This disc turns with a motor's pulley, and an air-driven pad presses on its rim to keep the stopped shaft from drifting.

- Pulley: flat face, with a 39.96 mm hub to centre on. Four M5 screws on a 56 mm circle come through it and reach 5.9 mm past the face.
- Pad: 4.9 mm across, moving along a radius 3 mm behind that face, with 56 N and a friction of 0.35 when dry. Its parked end is 81.5 mm from the axis and must clear the rim by at least 2 mm.
- Holding torque: 1.2 N m or more.
- A fixed plate lies 17.5 mm behind the pulley's face.
- 4000 rpm at most, coolant mist, 400 a year.

Torque grows with radius, so the disc goes nearly as far out as the pad allows. At 157 mm it holds 56 × 0.35 × 0.0785 = 1.5 N m with a dry rim and leaves a gap of 3 mm. The price is inertia: 0.85 kg so far out makes about 28 kg cm².

The rim won't stay dry: coolant mist wets it, and blackening leaves oil on it. Friction then falls to about 0.1 and the torque to 56 × 0.1 × 0.0785 = 0.44 N m, which misses the need by 0.76 N m. A larger disc can't make that up: even at the least gap, 79.5 mm out, the rim would hold only 0.45 N m. The pad needs at least 1.2 / (0.1 × 0.0785) = 153 N, so the brake's designer is asked for an air cylinder of 25 mm bore in place of 12, which at 5 bar gives 245 N and 1.9 N m on a wet rim. The cylinder's mount and the pad's plunger and guide are to fit it; on a dry rim the guide then takes 245 × 0.35 = 86 N sideways. The disc suits that cylinder at 157 mm, but with the 12 mm one the brake misses its need whenever the rim is wet.

A compact cylinder of 25 mm bore is about 40 mm square, so it reaches 3 + 20 = 23 mm behind the pulley's face, 5.5 mm too far for the fixed plate. The plate's designer is asked to end the plate clear of the cylinder, and to move the mount's seat on it 7.5 mm further from the pad's axis, half of what the body grows from 25 mm square.

A thickness of 6 mm puts the pad in the middle of the rim and gives the M5 screws thread through the full depth, so no nuts are needed behind. Chamfers of 0.8 mm take the sharp edges off the rim.

C45 wears well under a pad, and at 33 m/s rim speed its stress is trivial. The blank is laser cut, then turned all over so that rim and 40 mm bore run true together. Drilling, tapping and blackening finish it.

The part in CadQuery (millimetres):

```python
"""Brake disc."""

import cadquery as cq

LEAD = 0.5  # lead-in chamfer
HUB_D = 40
PULLEY_CIRCLE = 56
DISC_D, DISC_T, DISC_EDGE = 157, 6, 0.8

disc = (
    cq.Workplane("XY")
    .circle(DISC_D / 2)
    .circle(HUB_D / 2)
    .extrude(DISC_T)
    .edges("%CIRCLE")
    .edges(cq.selectors.RadiusNthSelector(0))
    .chamfer(LEAD)
    .edges("%CIRCLE")
    .edges(cq.selectors.RadiusNthSelector(-1))
    .chamfer(DISC_EDGE)
    .faces(">Z")
    .workplane(origin=(0, 0, DISC_T))
    .polarArray(PULLEY_CIRCLE / 2, 45, 360, 4)
    .hole(5)
)

result = disc
```
